This part seals the joint between the two steel shells of a wall-mounted motor starter against dust and water jets (IP65), in rooms from −5 to 40 °C.

Both shells are boxes 162 mm wide and 275 mm high outside, with 22 mm corners and sides bowed by 2.5 mm. At the joint each turns outward into a flat rim. The bend has a 4 mm radius on the sealing side, and the flat begins 3 mm outside the box wall. Closed, the rims stand 2.7 mm apart.

Only two M5 screws pull them together, on the vertical centre line, 147.5 mm above and below the centre. Each passes through a spacer 8 mm across. The rims are 1 mm sheet, so the seal must yield easily and follow them. Installers open the joint for wiring and close it again.

We build 20,000 starters a year, with one seal in each.

Two screws, 295 mm apart, cannot press a solid rubber ring flat along thin rims. I therefore use closed-cell EPDM foam, which yields easily and takes up little water. A steel-rule die cuts it as one closed ring, without a joint that could leak. The ring is glued to the front shell's rim, since nothing else would keep it in place when installers open the joint.

The foam is 4 mm thick. In the 2.7 mm gap it is squeezed by 1.3 / 4 = 33%, which leaves it some reserve where the rims bow apart between the screws.

The ring is 4.2 mm wide and follows the box from 1.8 to 6 mm outside its wall. Its outer edge thus ends at the spacers (147.5 − 4 = 143.5 mm from the centre), and the screws stay outside the sealed space, so their holes need no seal. The innermost 1.2 mm lies over the bends. There the gap opens to about 3.1 mm, and the foam is still squeezed by 0.9 mm.

CAD program (build123d, mm):

```python
"""Rim gasket."""

from build123d import *

SHELL_W, SHELL_H, SHELL_R, SHELL_BOW = 162, 275, 22, 2.5
GASKET_T = 4
GASKET_IN = 1.8
GASKET_W = 4.2
SIDES = (1, -1)


def shell_outline(inset):
    x, y = SHELL_W / 2 - SHELL_BOW, SHELL_H / 2
    with BuildSketch() as s:
        with BuildLine():
            for k in SIDES:
                ThreePointArc((k * x, -k * y), (k * SHELL_W / 2, 0), (k * x, k * y))
                Line((k * x, k * y), (-k * x, k * y))
        make_face()
        fillet(s.vertices(), SHELL_R)
        if inset:
            offset(amount=-inset)
    return s.sketch


outside, inside = shell_outline(-GASKET_IN - GASKET_W), shell_outline(-GASKET_IN)
with BuildPart() as p:
    extrude(outside, GASKET_T, dir=(0, 0, 1))
    extrude(inside, GASKET_T, dir=(0, 0, 1), mode=Mode.SUBTRACT)

result = p.part
```
